- Crossmember of a rice transplanter's welded chassis. It carries a mat rack on each side and the front part of the floor.
- Datum: machine centre line, and the top of the two chassis rails as height 0.
- Rails: 40 mm wide, centred 240 mm each side. The piece lies across both.
- Floor panel: underside at height 30, held by one 4.8 mm tapping screw 636 mm each side.
- Rack sockets: upright 35 mm square tubes, inner faces 672.5 mm each side, from height -96 to 84.
- Floor stringers, 30 mm square, butt against its rear face at 355, 470 and 590 mm each side.
- Load per side: a 40 kg rack with its centre of mass 795 mm out and about 190 mm ahead of the piece, doubled by bumps; or that rack at rest and a 75 kg person standing 600 mm out.
- Mud, water and fertiliser splash.
- 100 a year.

The rails and the floor leave exactly 30 mm, so I take 30 x 30 x 2 box tube in S355 and saw it to 1,345 mm, the distance between the sockets. One straight tube over both rails has no butt weld at its most loaded place.

That place is the rail's outer face, 260 mm out. The rack at rest gives 392 N x 0.535 m = 210 N m and the person adds 736 N x 0.34 m = 250 N m. On a modulus of 1,865 mm³, which allows for the rounded corners, the sum makes 247 MPa, against a yield of 355. The rack with doubled bumps makes 225 MPa. The rack also twists the tube, at rest by 392 N x 0.19 m = 75 N m. Even if the tube takes all of that alone, the combined stress is 250 MPa with the person and 240 MPa with the bumps.

The square ends butt flat on the sockets and the flat rear wall takes the stringers, all by fillet welds except above and below the stringers. There the faces are flush, so the weld fills the groove at the tube's rounded corner, and on top it is ground flat for the floor. Two 3.8 mm pilot holes in the top wall take the floor's tapping screws. They are near the ends, where the bending moment is small. The tube is powder coated with the finished chassis.

The model, in CadQuery:

```python
"""Rack bearer. z runs across the machine and y up, so LEFT points down here; the origin is on the centre line, 15 above the tops of the rails."""

import cadquery as cq

SIDES = (-1, 1)
PILOT = 3.8
BEARER = (30, 30, 2)
FLOOR_SCREW_Y = 636
RACK_Y = 690
SOCKET = (35, 35, 2)


def box_tube(section, z0, z1, pilots=(), pilot=PILOT):
    """Along z; pilot holes in the +y wall."""
    w, h, wall = section
    length = z1 - z0
    base = cq.Workplane("XY", origin=(0, 0, z0))
    bore = base.rect(w - 2 * wall, h - 2 * wall).extrude(length).edges("|Z").fillet(wall / 2)
    part = base.rect(w, h).extrude(length).edges("|Z").fillet(1.5 * wall).cut(bore)
    if pilots:
        holes = (
            cq.Workplane("XZ", origin=(0, h / 2, 0))
            .pushPoints([(0, z) for z in pilots])
            .circle(pilot / 2)
            .extrude(wall)
        )
        part = part.cut(holes)
    return part


def mirrored(*places):
    return [s * p for p in places for s in SIDES]


result = box_tube(BEARER, *mirrored(RACK_Y - SOCKET[1] / 2), mirrored(FLOOR_SCREW_Y))
```
